A row of solar cells begins with a plus contact on the underside of its first cell. This part carries the current from there to a wider conductor near the panel's end.

Distances are from that end of the panel:

- The first cell reaches from 11 to 112.6 mm. Its contact is the middle line of its underside.
- The wider conductor offers a joint from 2.5 to 7.5 mm. Its lower face is level with the cell's underside.
- Below both lies a film 0.25 mm thick, which melts round the part. The backsheet under it must not be touched.

The current is 1 A at 0.5 V a cell. Both joints are soldered. 20,000 a year.

Both contacts face down at the same level, so nothing has to bend: a straight piece of flat copper wire, cut to length and tinned, touches both.

It is 0.15 mm thick. That leaves 0.1 mm of the 0.25 mm film between it and the backsheet. At 2.5 mm wide it has about 5 milliohms over its length, so 1 A costs at most 5 mV, or 1 % of a cell's voltage.

The length is 105.5 mm. Of this, 97 mm lies under the cell and gathers current along nearly all of it. The rest reaches out to 2.5 mm from the panel's end, so the solder joint there gets its full 5 mm.

The model, in build123d:

```python
"""Under tab. Its outer end is at x = 0, 2.5 mm from the panel's end, and x runs inward. Both contacts lie on its upper face."""

from build123d import *

PANEL_L = 330
CELL_L = 101.6
CELL_GAP = 1.6
RIBBON_W = 2.5
RIBBON_T = 0.15
RIBBON_LAP = 97
BUS_W, BUS_FROM_END = 5, 5  # joint with the wider conductor: its length, and its middle from the panel's end
CELL_PITCH = CELL_L + CELL_GAP
TAB_END = BUS_FROM_END - BUS_W / 2
UNDER_TAB_L = PANEL_L / 2 - TAB_END - CELL_PITCH - CELL_L / 2 + RIBBON_LAP

with BuildPart() as tab:
    Box(UNDER_TAB_L, RIBBON_W, RIBBON_T, align=(Align.MIN, Align.CENTER, Align.MIN))

result = tab.part
```
